Design the gear on the servo motor that turns a welding robot's base. It drives a wheel of module 2 with 77 teeth, 20° pressure angle and 14 mm face width, at 100 mm between centres.

Take the motor's mounting face as datum and measure down. The shaft is ø19 with a 6 mm key. Its shoulder, ø23, is at 6 mm and its end at 55 mm, with an M6 thread for a screw and a 25 × 3 mm washer. The wheel's teeth lie from 35 to 49 mm. The gear goes in with the motor from above, into a room of ø56 that reaches 68 mm down.

The motor can give 5.7 N m all day and 17.1 N m at starts and stops, in both directions, at about 3000 rpm. It runs in a closed grease bath and should last as long as the robot. 400 a year.

The centre distance fixes the tooth count: 2 × 100 / 2 − 77 = 23 teeth. The tips are then ø50, which leaves 3 mm all round as the gear goes down into its room.

At the 17.1 N m peak the teeth carry 17.1 / 0.023 = 743 N, reversing often. Case-hardened 16MnCr5 gives hard flanks over a tough core. The blank is turned and its keyway broached, the teeth are hobbed, and the bore is ground after hardening, so that it runs true.

The teeth are 22 mm long and overlap the 14 mm wheel at both ends. Above them the hub narrows to ø34, less than the teeth's ø41 root, so the hob runs out freely.

The gear is 50 mm long. It stands on the shaft's shoulder and ends 1 mm past the shaft, so the washer clamps the gear and not the shaft's end. Over the keyway there are still about 8 mm of steel below the teeth.

The part in CadQuery (millimetres):

```python
"""J1 pinion. z = 0 is its lower end, 56 mm below the motor's mounting face; z rises toward the motor."""

import math
import cadquery as cq

LEAD_IN = 0.5  # chamfer of seats and spigots
SHAFT, KEY = 19, 6  # of the servo motor
MODULE, TEETH, WIDTH = 2, 23, 18
BACKLASH = 0.05  # modules, on each gear
PINION_LENGTH = 50
TOOTH_LENGTH = WIDTH + 4
TIP_RADIUS = MODULE * (TEETH / 2 + 1)
ROOT_RADIUS = MODULE * (TEETH / 2 - 1.25)


def polar(r, degrees):
    return r * math.cos(math.radians(degrees)), r * math.sin(math.radians(degrees))


def tooth_half_angle(r):
    """Half of what an involute tooth of 20 degrees spans at this radius."""
    pressure = math.radians(20)
    roll = math.acos(min(MODULE * TEETH / 2 * math.cos(pressure) / r, 1))
    on_pitch = (math.pi / 2 - BACKLASH) / TEETH
    return math.degrees(on_pitch + math.tan(pressure) - pressure - math.tan(roll) + roll)


def gear_outline(sketch):
    """Draws the teeth on a workplane, with a tooth on +x."""
    radii = [ROOT_RADIUS + (TIP_RADIUS - ROOT_RADIUS) * k / 4 for k in range(5)]
    step = 360 / TEETH
    for k in range(TEETH):
        rise, fall = ([polar(r, k * step + s * tooth_half_angle(r)) for r in radii[::-s]] for s in (-1, 1))
        sketch = sketch.lineTo(*rise[0]) if k else sketch.moveTo(*rise[0])
        sketch = (
            sketch.spline(rise[1:], includeCurrent=True)
            .threePointArc(polar(TIP_RADIUS, k * step), fall[0])
            .spline(fall[1:], includeCurrent=True)
        )
    return sketch.close()


def keyway(shaft, width, length):
    """DIN 6885, in a hub."""
    return cq.Workplane("XY").box(shaft / 2 + 0.45 * width, width, length, centered=(False, True, False))


blank = (
    cq.Workplane("XY")
    .circle(TIP_RADIUS)
    .extrude(TOOTH_LENGTH)
    .faces(">Z")
    .edges()
    .chamfer(LEAD_IN)
    .faces(">Z")
    .workplane()
    .circle(34 / 2)
    .extrude(PINION_LENGTH - TOOTH_LENGTH)
    .faces(">Z")
    .workplane()
    .hole(SHAFT + 0.02)
    .faces("<Z or >Z")
    .edges()
    .chamfer(LEAD_IN)
)

# The space between and around the teeth
waste = gear_outline(cq.Workplane("XY").circle(TIP_RADIUS + 2)).extrude(TOOTH_LENGTH)

pinion = blank.cut(waste).cut(keyway(SHAFT, KEY, PINION_LENGTH))

result = pinion
```
